- Keeps hose water out between a robot joint's metal housing and its plastic cover.
- Housing rim: a round barrel, 150 mm outside with a 5 mm wall, cut off at 18.5° to square.
- Cover: flat over the outer 2.9 mm of the rim's wall and hollow further in, held by only four M3 screws. Fixed stops leave a gap of 1.3 mm.
- A skirt on the cover surrounds the rim, so jets don't strike the joint directly.
- The rim is as cast and milled, the cover as moulded: expect a few tenths of unevenness.
- It must stay in place while the cover is off.
- Coolant mist, 0 to 40 °C; 600 a year.

Four small screws on a plastic cover can't squeeze solid rubber evenly, so the seal is closed-cell sponge. It is nitrile blended with PVC (NBR/PVC), because the oil in coolant mist swells EPDM. At 2 mm free and 1.3 mm fitted it is squeezed 35%, which takes up a few tenths of unevenness at little force.

A round barrel cut at 18.5° has an oval rim. The gasket is therefore an ellipse, 158.2 × 150 mm outside and 147.6 × 140 mm inside, and covers the full 5 mm wall. The cover squeezes only its outer 2.9 mm; the rest gives the adhesive more width to hold by.

It is cut flat from self-adhesive sheet on a steel-rule die, a cheap tool for a plain outline. The adhesive side holds it on the rim during service.

The part in build123d (millimetres):

```python
"""Large cap gasket."""

import math
from types import SimpleNamespace
from build123d import *

GAP = 0.5  # running gap between a housing and the next link
BAND_T = 0.5
BAND_GLUE = 0.05
BEARING_W, BEARING_LIP = 7, 3
SHIELD_FLANGE = 4
SHIELD_SPIGOT = 3.5
SNAP_DEPTH = 0.6
WINDING_GAP = 1.5
CUP_PILOT = 1.5
WAVE_BORE = 10
RING_T = 5
RING_W = 7
RING_GAP = 1
READER_T = 5
READER_FLANGE = 1.6
TUBE_STEP = 0.5
LOOP = 9
ANCHOR_PITCH = 38
BOARD_PILLAR = 12
CAP_PILLAR = 50
GASKET_T = 2
SKIRT_L = 3
SIZES = dict(
    name=("Large", "Middle", "Small"),
    d=(150, 118, 87),  # barrel and branch
    front=(82.5, 62.5, 58.5),  # centre to the output face
    branch=(96, 73, 57),  # centre to the branch's band
    band=(20, 19, 9.5),
    lip=(0, 0, 2.5),  # land beyond the band
    blend=((40, 48), (30, 36), (22, 24)),  # run of the branch's blend along the barrel's flank, each way
    seam=(55, 42, 29),  # centre to the cap's seam
    slant=(18.5, 18.5, 21),
    top=(100, 89, 75),
    top_d=(148, 112, 84),
    top_edge=(12, 8, 6.5),
    overhang=(2, 2.2, 2),
    disc_d=(116, 93, 64),
    dish_depth=(4, 3, 2.5),
    cap_circle=(127, 101, 72),
    wall=(5, 4.5, 3.5),
    sleeve_wall=(5, 4.5, 4),
    bulkhead_t=(13, 11, 8),
    lug=(30, 22, 12),  # top of the ribs that carry the cap
    rim_pillar=(15, 20, 25),  # the cap's two short pillars
    socket=(136, 106, 78),  # H7
    socket_depth=(24, 22, 14),
    screw_at=(10, 9.5, 6.7),  # from the mouth
    ramp_at=(15, 14, 9.2),
    seal_bore=(134, 104, 77),  # H8
    oring=((130, 2), (100, 2), (74, 1.5)),  # greased
    oring_at=(20, 18.5, 11.7),
    seam_screw=((12, 6, 16), (8, 5, 12), (8, 3, 10)),  # count, thread, length
    link_anchor=(114, 89, ANCHOR_PITCH),  # between the screws of the anchor on a link's spigot
    dowel=((6, 12, 4), (5, 10, 3), (4, 8, 2)),  # across, long, thread to pull it by
    seal=((125, 140, 7), (100, 110, 5), (72, 80, 4)),
    web=(10, 8, 7),  # of the output flange
    anchor=((18, 25), (10, 16), (5, 12)),  # how far it stands off the web, length of its screws
    pocket=(100, 78, 56),  # inside every spigot; its wall keeps the seam's holes blind
    gear_size=(32, 25, 20),  # cup-type strain-wave gear
    ratio=(120, 120, 100),
    gear_d=(138, 107, 78),
    gear_l=(57, 46, 37),
    gear_out=(4, 6, 4),  # it stands out of the housing
    nose=((113, 20), (86, 19), (64, 16)),  # of the main bearing: across, long
    rollers=((102, 5.5, 22), (77, 4, 21), (54, 3, 7.5)),  # their circle, depth of their vee, its place from the output face
    tilt=(700, 350, 100),  # Nm that the main bearing allows: a third of its static moment rating
    inner_w=(17, 16, 12),  # of its inner ring, between output flange and flexspline
    cup=((81, 0.4), (62, 0.3), (51, 0.25)),  # across, wall
    boss=((52, 26, 8), (40, 20, 4.5), (32, 16, 4)),  # the cup's standard boss: across, bore, thick with its clamp ring
    shim=(0.1, 0.1, 0),  # the friction shim under the boss
    cup_screw=((8, 8, 20), (8, 6, 12), (8, 5, 10)),
    cup_circle=(40, 30, 24),  # the standard circles of these gear sizes
    spline_spigot=(90, 67, 54),
    spline_w=(20, 14, 8),
    wave_hub=(5, 6, 9),  # it reaches into the cup
    gear_screw=((12, 6, 55), (8, 5, 45), (8, 4, 35)),
    gear_circle=(125, 96, 70),
    out_screw=((8, 8, 20), (8, 6, 16), (8, 4, 12)),
    out_circle=(76, 58, 40),
    stator=((100, 60, 26, 7), (80, 52, 23, 6), (50, 34, 14, 4.5)),  # outside, bore, stack, end turns
    shield_gap=(4, WINDING_GAP, 4),  # from the bearing shield's face to the end turns
    lead_slot=((25, 36), (17, 28), (17, 19.5)),  # wide, from the axis
    rotor_bore=(40, 30, 26),
    bearing=(("6807", 35, 47, BEARING_W), ("6805", 25, 37, BEARING_W), ("6804", 20, 32, BEARING_W)),
    washer_free=(3, 2.2, 1.9),  # free height of the wave washer behind the rear bearing
    shield_boss=(55, 45, 35),  # round the front bearing; its end stands inside the winding
    shaft_end=(33, 24, 19),
    clip=((31.3, 3.7, 5.2, 1.5), (22.9, 3, 4.4, 1.2), (18, 2.5, 3.9, 1.2)),  # DIN 471: groove, back, lug, thick
    flat=(1, 0.8, 0.6),
    shaft_bore=(27, 19, 16),
    tube=(25, 17, 15),
    tube_press=(0.04, 0.03, 0.03),  # in the output flange
    tube_seal=((25, 47, 5), (17, 35, 5), (15, 28, 5)),
    tube_bearing=(("6705", 25, 32, 4), ("6703", 17, 23, 4), ("6702", 15, 21, 4)),
    brake=((78, 16), (58, 13), (40, 10)),
    pillar_circle=(86, 66, 49),
    board_d=(112, 88, 64),
    duct=(66, 52, 38),  # radius of the cables' way down between sleeve and wall
    lead=(2.8, 2.4, 1.8),  # one of the motor's three
    loop=(9, 7.5, 6),  # its bends
    motor_plug=("Large motor plug", "Motor plug", "Motor plug"),
    rated=(279, 135, 37),  # Nm: the motor's rating times the ratio, at 75% efficiency
    peak=(459, 217, 70),  # Nm: the board's current limit, at or under the gear's repeated peak
    momentary=(892, 395, 191),  # Nm that the gear bears in a brake stop; the brakes give 800, 320 and 80 at most
    speed=(120, 150, 180),
    motor_rating=("3.1 Nm, 9 Nm peak", "1.5 Nm, 4.5 Nm peak", "0.5 Nm, 1.7 Nm peak"),
    nm_per_amp=(0.135, 0.108, 0.105),  # 39 V between phases at full speed
    phase_amps=(38, 22, 9),  # at peak torque
    fuse=(20, 12, 5),  # A, before the bridges
    brake_rating=("5 Nm", "2 Nm", "0.6 Nm"),
    brake_watts=(12, 8, 4),
)
FLAT_PLUGS = {"Harness plug": (10.2, 20, 5.2), "Control plug": (8.2, 12, 5), "Motor plug": (14, 20, 5.4), "Large motor plug": (22, 22, 8)}
PLUGS = {**FLAT_PLUGS, "Brake plug": (6, 4.5, 7), "Signal plug": (10.5, 3.5, 7), "Outlet plug": (13.5, 3.5, 7)}
PINS = {  # x, y, hole
    "Harness plug": [(-2.5, -7, 1.8), (2.5, -7, 1.8)], "Control plug": [(x, y, 0.8) for y in (-4.5, -2.5) for x in (-2, 0, 2)],
    "Motor plug": [(-4.6, -7, 1.8), (-1.1, -7, 1.8), (2.4, -7, 1.8), (5.5, -8, 0.7), (5.5, -6, 0.7)],
    "Large motor plug": [(-7.5, -8, 2.6), (-1.5, -8, 2.6), (4.5, -8, 2.6), (9, -9, 0.7), (9, -7, 0.7)],
    "Brake plug": [(-1, 0, 0.8), (1, 0, 0.8)], "Signal plug": [(1.6 * k - 4, 0, 0.7) for k in range(6)], "Outlet plug": [(1.6 * k - 5.6, 0, 0.7) for k in range(8)]}
TUBE_POWER_X, TUBE_CONTROL_X, BRANCH_POWER_X, BRANCH_CONTROL_X, MOTOR_EDGE = -13.8, -23.4, -11.3, -1.6, 3  # on every drive board


def cos(angle):
    return math.cos(math.radians(angle))


class Size(SimpleNamespace):
    __hash__ = object.__hash__


def duct_y(j, x):
    return math.floor(2 * math.sqrt(j.duct ** 2 - x ** 2)) / 2


def joint_size(column):
    """One column of SIZES, with the stations along the module's axis that follow from it."""
    j = Size(**{name: values[column] for name, values in SIZES.items()})
    j.r, j.neck = j.d / 2, j.band + j.lip
    j.mouth = j.branch + j.neck
    j.pitch = j.mouth + GAP + j.front
    j.seat_r = j.r - BAND_T - BAND_GLUE
    j.rim = j.seam + SKIRT_L
    j.rim_boss = j.lug + CAP_PILLAR - j.rim_pillar
    j.gear_face = -j.front - j.gear_out
    j.gear_rear = j.gear_face + j.gear_l
    j.bulkhead = j.gear_rear + SHIELD_FLANGE
    j.front_bearing = j.gear_rear + BEARING_LIP
    j.stack_front = j.bulkhead + SHIELD_SPIGOT + j.shield_gap + j.stator[3]
    j.stack_rear = j.stack_front + j.stator[2]
    j.rear_bearing = j.stack_rear + j.stator[3] + WINDING_GAP
    j.rear = j.rear_bearing + BEARING_W + BEARING_LIP
    j.sleeve_r = j.stator[0] / 2 + j.sleeve_wall
    j.winding_r = j.stator[0] / 2 - 3
    j.wave_front = j.gear_rear - j.spline_w + 1 - j.wave_hub
    j.shaft_front = j.wave_front + j.tube_seal[2] + GAP
    j.wave_seat = j.wave_front + WAVE_BORE
    j.motor_ring = j.rear + j.brake[1] + RING_GAP
    j.reader = j.motor_ring + RING_T + RING_GAP
    j.output_ring = j.reader + READER_T + RING_GAP
    j.board = j.reader + READER_FLANGE + BOARD_PILLAR
    j.web_face = j.gear_face - j.web
    j.floor = j.gear_out - GAP + j.web  # of the output flange's pocket, in its seam's frame
    j.cup_face = j.gear_face + j.inner_w - CUP_PILOT
    j.cup_seat = j.inner_w - CUP_PILOT - j.shim  # in the main bearing's inner ring
    j.snap_groove = j.bearing[2] + 2 * SNAP_DEPTH
    j.ring_seat = j.tube - 2 * TUBE_STEP
    j.flange_r = j.pillar_circle / 2 + 3.5
    j.code_r = j.shaft_end / 2 + RING_W
    to_tube = lambda kind, x, mouth: (kind, x, mouth + PLUGS[kind][1] / 2, 180)
    to_duct = lambda kind, x, loop: (kind, x, duct_y(j, abs(x) + PINS[kind][-1][0]) - loop - PLUGS[kind][1] / 2, 0)
    j.plugs = {  # kind, x, y, turn
        "tube power": to_tube("Harness plug", TUBE_POWER_X, -15), "branch power": to_duct("Harness plug", BRANCH_POWER_X, LOOP),
        "tube control": to_tube("Control plug", TUBE_CONTROL_X, -10), "branch control": to_duct("Control plug", BRANCH_CONTROL_X, LOOP),
        "motor": to_duct(j.motor_plug, MOTOR_EDGE + PLUGS[j.motor_plug][0] / 2, j.loop),
        "brake": ("Brake plug", j.board_d / 2 - 5, 4, 90), "encoder": ("Signal plug", j.board_d / 2 - 5, -5.5, 90)}
    return j


LARGE, MIDDLE, SMALL = map(joint_size, range(3))


def gasket_radii(j):
    return j.r, j.r - j.wall


j = LARGE

with BuildPart() as gasket:
    with BuildSketch():
        outside, inside = gasket_radii(j)
        Ellipse(outside, outside / cos(j.slant))
        Ellipse(inside, inside / cos(j.slant), mode=Mode.SUBTRACT)
    extrude(amount=GASKET_T)

result = gasket.part
```
